Inside a two-stage planetary reducer, this part takes torque from the first stage's carrier to the second stage's planets. Stations run rearward from the floor of a blind 12 mm bore in the output carrier.

- Three planets, 27 teeth, module 0.5, 25 degrees, sit on an 11.25 mm radius with faces from 0.3 to 17.0. They run in a fixed 72-tooth ring, and this stage must reduce 5:1.
- The first carrier lies from 21.9 to 27.4. Its bore will be splined to suit this part, and it floats radially and can slide 0.7 mm rearward.
- A shim with an 11.05 mm bore lies between.
- Another shaft's end turns at 27.6 and mustn't be touched.

Torque is 9.6 N m at working load and 13.3 N m at peak, both ways, at up to 857 rpm in grease. 300 a year.

A 5:1 stage in a 72-tooth ring needs 72 / (5 − 1) = 18 teeth. I run those teeth along the whole part, so the same profile is gear at one end and spline at the other. One hobbing pass makes both, with no shoulder or run-out.

The tip is 10 mm and passes the shim's 11.05 mm bore. At 26 mm long it has 0.1 mm of play in front, ends 1.5 mm short of the other shaft, and engages the carrier for 4.2 mm. Nothing else holds it radially, so it settles between its three planets and shares the load among them.

Plain teeth wouldn't stop it lengthwise either: at 27 mm long, it could slide back 0.5 mm and rub on the other shaft's end, which mustn't be touched. So it is only 26 mm long and has a groove, 9.2 mm in diameter and 0.9 mm wide, that starts 20.8 mm from its front end and takes a snap ring of 0.8 mm wire. The ring is 10.8 mm across, so it passes the shim and stops against the carrier's front face. Even with the carrier slid fully back, the part then ends at 27.0, 0.6 mm short of the shaft, and at least 3.4 mm of it stays in the carrier.

At the 7.75 mm root, 9.6 N m gives 16 × 9,600 / (π × 7.75³) = 105 MPa of shear.

The steel is 16MnCr5, carburised only 0.1 mm deep, since teeth this small must keep a soft core.

The model, in CadQuery:

```python
"""Second sun. z runs rearward from its front end, which lies at station 0.1."""

import math
import cadquery as cq


def polar(radius, angle):
    return radius * math.cos(math.radians(angle)), radius * math.sin(math.radians(angle))


LEAD = 0.3  # chamfer at both ends
PRESSURE_ANGLE = 25  # all teeth
SECOND_SUN_TEETH = (0.5, 18, 0, 0.04)
SECOND_SUN_TIP = SECOND_SUN_TEETH[0] * (SECOND_SUN_TEETH[1] + 2)
SECOND_SUN_LENGTH = 26
SNAP_GROOVE, Z_SNAP_GROOVE = (9.2, 0.9), 20.8  # root, width; its front wall. The snap ring, of 0.8 mm wire, stops against the first carrier
SECOND_SUN_OUTSIDE = [(SECOND_SUN_TIP - 2 * LEAD, 0), (SECOND_SUN_TIP, LEAD),
                      (SECOND_SUN_TIP, Z_SNAP_GROOVE), (SNAP_GROOVE[0], Z_SNAP_GROOVE),
                      (SNAP_GROOVE[0], Z_SNAP_GROOVE + SNAP_GROOVE[1]), (SECOND_SUN_TIP, Z_SNAP_GROOVE + SNAP_GROOVE[1]),
                      (SECOND_SUN_TIP, SECOND_SUN_LENGTH - LEAD), (SECOND_SUN_TIP - 2 * LEAD, SECOND_SUN_LENGTH)]


def turned(outside):
    """A solid turned piece about z. The profile lists (diameter, z) from front to rear."""
    points = [(0, outside[0][1]), *[(d / 2, z) for d, z in outside], (0, outside[-1][1])]
    return cq.Workplane("XZ").polyline(points).close().revolve(360, (0, 0), (0, 1))


def flank(teeth, inner, outer, count):
    """Points (radius, angle from the tooth's middle) on an involute flank."""
    module, number, shift, backlash = teeth
    pressure = math.radians(PRESSURE_ANGLE)
    base = module * number / 2 * math.cos(pressure)
    half = (math.pi / 2 + 2 * shift * math.tan(pressure) - backlash / module) / number + math.tan(pressure) - pressure
    inner = max(inner, base)
    radii = [inner + (outer - inner) * (k / (count - 1)) ** 1.5 for k in range(count)]
    return [(r, math.degrees(half - math.tan(math.acos(base / r)) + math.acos(base / r))) for r in radii]


def tooth_gaps(teeth, length):
    """What the hob cuts from a gear blank; a tooth stays on +x."""
    module, number, shift, _ = teeth
    root, step = module * (number / 2 - 1.25 + shift), 360 / number
    side = flank(teeth, root, module * (number / 2 + 1.1 + shift), 5)
    near = [polar(r, a) for r, a in side]
    far = [polar(r, step - a) for r, a in side]
    gap = (
        cq.Workplane("XY")
        .spline(near)
        .lineTo(*polar(side[-1][0] + module, step / 2))
        .lineTo(*far[-1])
        .spline(far[::-1])
        .threePointArc(polar(root, step / 2), near[0])
        .close()
        .extrude(length)
        .val()
    )
    return cq.Workplane("XY").polarArray(0, 0, 360, number).eachpoint(lambda loc: gap.moved(loc))


sun = turned(SECOND_SUN_OUTSIDE).cut(tooth_gaps(SECOND_SUN_TEETH, SECOND_SUN_LENGTH))

result = sun
```
